This is the outer side wall of a driverless warehouse cart, all the way round. Heights are from the floor; lengths are from the cart's middle.

- Wheels reach 241 mm to each side at the tyres, and 254.5 at their hubs. Casters sweep a 74 mm radius about points 165 out and 420 fore and aft.
- The deck, 520 wide, has its underside at 194. Lidars need a free view above 163.5 at both ends, back to 165 from the middle. Between, the wall hides the drive wheels.
- Slot floors join inside at 162 to 163.5.
- Corner lights: 12 high, centred at 120, from 378 on the side to 76° round each corner, measured to the centres of their round ends.
- Camera recess in front: 106 wide at 143, 124 at 162.
- Rear panel: 280 x 128, centred at 95, M4 screws at ±132 and ±44; it needs a 246 x 112 opening.
- Toe edge: a switching ribbon, glued round the outside of the lower rim from 25 to 30, and 2.5 thick. Its 3 mm lead comes in at the rear, 100 left of the middle.
- Room: 1,100 x 560. The cart turns in tight aisles.
- People lift it by the lower rim. 200 a year.

One strip of 1.5 mm DC01, about 2.97 m long, is laser-cut with every opening, rolled at four corners and welded shut. Separate panels would put a visible seam at each corner.

The outside is 1,050 x 520 mm. That leaves 4 mm between the wheels' hubs and the wall, of which the shell's play on its screws can take 2. Corners of 95 mm radius follow the casters' sweep, with at least 19 mm to spare. They also cut the turning circle: square corners would sweep 1,172 mm, these 1,111.

The upper edge runs at 163.5 mm round the ends, and rises to 192.5 over the middle 330 mm. That covers the drive wheels and stays 1.5 mm below the deck, to keep the load off the shell.

I put the seam at the rear centre, through the panel's opening. Only some 26 mm of it is left to weld, and the panel hides most of that. The rims and the edges that hands meet are ground to a 0.4 mm chamfer, on both sides along the bottom, where the shell is lifted.

The model, in CadQuery:

```python
"""Skirt. One strip, rolled at the four corners and welded at the rear."""

import math
import cadquery as cq

SIDES = (1, -1)  # left, right
ENDS = (-1, 1)  # front, rear
CORNERS = [(s, e) for e in ENDS for s in SIDES]
CLINCH_HOLE = {4: 5.4, 5: 6.4}
EDGE_BREAK = 0.4  # on the cut edges of shell and deck that a hand meets
WIDTH, LENGTH, CORNER_R = 520, 1050, 95
SHELL_T = 1.5
SKIRT_Z = 25
EDGE_LEAD_X, EDGE_NOTCH = 100, 4
SEAT_Z = 162  # the slot covers lie on the frame here
SLOT_Z = SEAT_Z + SHELL_T
WAIST = 165  # half length of the side wall that rises to the deck
DECK_GAP = 1.5  # keeps the payload off the shell
SEAM_GAP = 0.2  # butt weld at the rear
LIGHT_Z, LIGHT_H, LIGHT_SIDE_Y, LIGHT_SWEEP = 120, 12, 378, 76  # the lens runs from the side wall this far round the corner
RECESS_Z = 143
RECESS_LOW = 53
RECESS_TOP = 62
RECESS_H = SEAT_Z - RECESS_Z
PANEL_Z = 95
PANEL_OPENING = (246, 112)
PANEL_SCREWS = [(s * 132, e * 44) for s, e in CORNERS]
DECK_Z = 218
DECK_EDGE = 24
DECK_LOW = DECK_Z - DECK_EDGE


def mirrored(*half):
    """Corners on one side of x = 0, followed by their mirror images."""
    return [*half, *[(-x, y) for x, y in reversed(half)]]


def is_outer(edge):
    """Whether the edge lies in the outer face of the closed strip."""
    p = edge.positionAt(0.5)
    from_core = math.hypot(max(abs(p.x) - CORNER_AT[0], 0), max(abs(p.y) - CORNER_AT[1], 0))
    return from_core > CORNER_R - 0.01


CORNER_AT = (WIDTH / 2 - CORNER_R, LENGTH / 2 - CORNER_R)


def light_window(height):
    """The room of a corner light's slot, about the corner's centre."""
    side, deep = LIGHT_SIDE_Y - CORNER_AT[1], 10
    bend = cq.Workplane("XZ").center(CORNER_R, 0).rect(deep, height).revolve(LIGHT_SWEEP, (-CORNER_R, 0), (-CORNER_R, 1))
    straight = cq.Workplane("XY").box(deep, -side, height).translate((CORNER_R, side / 2, 0))
    end = cq.Workplane("YZ").circle(height / 2).extrude(deep / 2, both=True).translate((CORNER_R, 0, 0))
    return (
        bend.union(straight)
        .union(end.translate((0, side, 0)))
        .union(end.rotate((0, 0, 0), (0, 0, 1), LIGHT_SWEEP))
    )


def recess_notch():
    """x and z of the notch in the skirt's upper edge."""
    flare = (RECESS_TOP - RECESS_LOW) / RECESS_H
    return mirrored((RECESS_LOW, RECESS_Z), (RECESS_TOP + 2 * SHELL_T * flare, SLOT_Z + SHELL_T))


top = DECK_LOW - DECK_GAP
side_view = mirrored((LENGTH, SKIRT_Z), (LENGTH, SLOT_Z), (WAIST, SLOT_Z), (WAIST, top))
windows = (
    light_window(LIGHT_H)
    .translate((*CORNER_AT, LIGHT_Z))
    .mirror("YZ", union=True)
    .mirror("XZ", union=True)
)

# opening for the rear panel
opening = (
    cq.Workplane("XZ", origin=(0, 0, PANEL_Z))
    .rect(*PANEL_OPENING)
    .extrude(-LENGTH)
    .edges("|Y")
    .fillet(6)
)
screws = (
    cq.Workplane("XZ", origin=(0, 0, PANEL_Z))
    .pushPoints(PANEL_SCREWS)
    .circle(CLINCH_HOLE[4] / 2)
    .extrude(-LENGTH)
)
# for the toe edge's lead
lead_notch = (
    cq.Workplane("XZ", origin=(EDGE_LEAD_X, 0, SKIRT_Z))
    .rect(EDGE_NOTCH, 2 * EDGE_NOTCH)
    .extrude(-LENGTH)
)
seam = cq.Workplane("XY").box(SEAM_GAP, LENGTH, top, centered=(True, False, False))

skirt = (
    cq.Workplane("XY")
    .rect(WIDTH, LENGTH)
    .extrude(top)
    .edges("|Z")
    .fillet(CORNER_R)
    .faces("|Z")
    .shell(-SHELL_T)
    .intersect(cq.Workplane("YZ").polyline(side_view).close().extrude(WIDTH, both=True))
    .cut(cq.Workplane("XZ").polyline(recess_notch()).close().extrude(LENGTH))
)
skirt = skirt.edges().filter(lambda e: e.Center().z > LIGHT_Z and is_outer(e)).chamfer(EDGE_BREAK)
skirt = skirt.faces("<Z").edges().chamfer(EDGE_BREAK)  # both sides: the shell is lifted by this rim
skirt = skirt.cut(windows).cut(opening).cut(screws).cut(lead_notch).cut(seam)

result = skirt
```
